Two ball bearings and a spacer tube sit on a swinging shaft, and this nut clamps their inner rings against a collar.

- Shaft thread M30 x 1.5. It begins 3 mm from the rear bearing's face; before that the shaft is relieved to 27.6.
- The nut may touch only the bearing's inner ring, 38 mm across.
- The bearing's housing, 55 mm bore, surrounds the first 2 mm.
- A crank begins 19 mm from the bearing's face and must stay free of the nut.
- The shaft swings back and forth through 90° all day; the nut must not creep.
- It must be possible to tighten it with a hand tool from the side, before the crank is fitted.
- Oil mist is present. 600 are needed a year.

This is a round nut turned and threaded from C45 bar, then blackened against rust; the black layer protects only while it is oily, and the oil mist helps to keep it so. It is 18 mm long, which leaves 1 mm to the crank. The first 3 mm are turned down to 37, so the nut presses on the inner ring and clears the rest of the bearing. They also bridge the shaft's relief, and the remaining 15 mm all lie on thread.

The body is 44 in diameter. Two opposite 5 mm holes, 3.5 deep, take a pin spanner from the side, so no flats are needed. A shaft that keeps reversing can walk a plain nut loose. An M6 hole therefore runs radially through to the thread, a quarter turn from the spanner holes, for a locking set screw. All three holes lie 10 mm from the bearing end, where the thread is fully engaged.

CAD program (CadQuery, mm):

```python
"""Shaft nut."""

import cadquery as cq

LEAD = 0.5  # lead-in chamfer
SHAFT_D = 30
NUT_D, NUT_X, NUT_HOLE_Z = 44, (100, 118), 10


def make_shaft_nut():
    """M30 x 1.5, with two holes for a pin spanner and a set screw that locks it."""
    bore, collar, outer = SHAFT_D / 2, 37 / 2, NUT_D / 2
    length = NUT_X[1] - NUT_X[0]
    nut = (
        cq.Workplane("XZ")
        .polyline([
            (bore, LEAD),
            (bore + LEAD, 0),
            (collar - LEAD, 0),
            (collar, LEAD),
            (collar, 3),
            (outer - LEAD, 3),
            (outer, 3 + LEAD),
            (outer, length - LEAD),
            (outer - LEAD, length),
            (bore + LEAD, length),
            (bore, length - LEAD),
        ])
        .close()
        .revolve(360, (0, 0, 0), (0, 1, 0))
    )

    # pin spanner holes, ending in the drill's point
    d, depth = 5, 3.5
    pin_hole = (
        cq.Workplane("XY", origin=(0, 0, NUT_HOLE_Z))
        .polyline([
            (outer + 1, 0),
            (outer + 1, d / 2),
            (outer - depth, d / 2),
            (outer - depth - 0.18 * d, 0),
        ])
        .close()
        .revolve(360, (0, 0, 0), (1, 0, 0))
    )

    # set screw hole at its major diameter, from the bore out through the back
    set_screw = cq.Workplane("XZ", origin=(0, 0, NUT_HOLE_Z)).circle(6 / 2).extrude(-(outer + 1))

    return nut.cut(pin_hole).cut(pin_hole.mirror("YZ")).cut(set_screw)


result = make_shaft_nut()
```
